Harness straps on a wearable back support need a firm anchor in a moulded chest frame. Each anchor has to meet these points:

- It holds a loop of webbing 25 mm wide and 1 mm thick that passes under it; there is 6 mm of depth beneath.
- It is carried by two frame bosses, 9 mm wide, with M4 inserts 36 mm apart. The button heads are 7.6 mm wide.
- The strap may pull with 400 N, at worst straight out from the frame.
- It sits in a padded slot of 49 x 13 mm.
- The webbing moves on it every day and must not fray; sweat gets to it.
- 3,200 are needed a year.

A flat bar between two screws does the job, and a laser cuts it from 5052 sheet without tooling.

The bar is 8 mm wide and 3.04 mm thick. With 400 N spread over 25 mm of webbing and supports 36 mm apart, the bending moment is 2,350 N mm. The section modulus is 8 × 3.04² / 6 = 12.3 mm³, so the stress is 191 MPa against a yield of 193. That takes the ends as free; clamped under their screws they lower it, but there is little to spare.

The ends swell to 11 mm eyes round 4.5 mm holes, blended in with 2 mm radii. Between the screw heads 28.4 mm stays clear, enough for the webbing. At 47 x 11 mm overall it drops into the padded slot. The bars are tumbled until the cut edges can't fray the strap, then anodised against sweat.

The part in OpenSCAD (millimetres):

```openscad
// Strap bar. It bears 400 N.

$fn = 96;

STRAP_BAR_W = 8;
STRAP_BAR_T = 3.04;
STRAP_BAR_EYE = 11;
STRAP_BAR_PITCH = 36;
BAR_EYES = [[-STRAP_BAR_PITCH / 2, 0], [STRAP_BAR_PITCH / 2, 0]];


module strap_bar_flat() {
    difference() {
        // Round the inner corners where the bar meets the eyes
        offset(r = -2) offset(delta = 2) {
            square([STRAP_BAR_PITCH, STRAP_BAR_W], center = true);
            for (p = BAR_EYES)
                translate(p) circle(d = STRAP_BAR_EYE);
        }
        for (p = BAR_EYES)
            translate(p) circle(d = 4.5);
    }
}


linear_extrude(height = STRAP_BAR_T)
    strap_bar_flat();
```
